A plastic cap closes the back of a robot's elbow between two parallel metal cheeks, and belt dust must not get out past its sides into a cleanroom. Design the seal for one side. Take the joint's axis as datum. The cap's flat side begins 23 mm behind the axis and has a round cut-out of 52 mm diameter centred on it; the cheek has a 49 mm opening on the same centre. Where the cap begins, its rim closes with a film of sealant on the elbow's milled back, which runs on into the cheek. The flat faces reach a radius of about 46 mm and stand 2.1 mm apart once the cap is screwed on. Nothing slides in use, but the cap comes off for service, backward along the cheeks. Each arm has two such sides, so 50 seals a year.

With a fixed gap and no sliding in use, soft closed-cell foam can fill the space without pushing the plastic cap out of shape. A 3 mm sheet squeezed into 2.1 mm gives 0.9 / 3 = 30 % compression, which also takes up small errors in the two faces.

The shape is part of a ring, 52 mm inside and 72 outside. Its inner edge follows the cap's cut-out and stays 1.5 mm clear of the cheek's opening. The 10 mm width gives the glue a good area and stays well within the flat faces. A straight cut 23 mm behind the axis ends it where the cap begins. There its two ends only touch the elbow's back: nothing squeezes them against it, and the rub of fitting drags them away. So before the cap goes in, a bead of the rim's sealant is laid along the corner of back and cheek, across both ends, to fill what they leave open.

It is laser-cut from sheet, since 50 a year do not repay a cutting die, and glued to the cap so that both come off together. As the cap goes in, each seal is 0.9 mm too thick for its gap and rubs over about 20 mm of cheek. So the cheeks are first wetted with isopropyl alcohol, short of the sealant, and the foam's front edge is pressed down as it enters, lest it roll up or peel.

CAD program (FreeCAD, mm):

```python
"""Elbow gasket."""

import FreeCAD as App
import Part
from FreeCAD import Vector

ELBOW_BACK = -23
ELBOW_GASKET = (52, 72)
GASKET = 3


def sleeve(bore, d, length):
    outer = Part.makeCylinder(d / 2, length)
    hole = Part.makeCylinder(bore / 2, length + 2, Vector(0, 0, -1))
    return outer.cut(hole)


d = ELBOW_GASKET[1]
front = Part.makeBox(d, 2 * d, GASKET + 2, Vector(ELBOW_BACK, -d, -1))
part = sleeve(*ELBOW_GASKET, GASKET).cut(front)

result = part
Part.show(result)
```
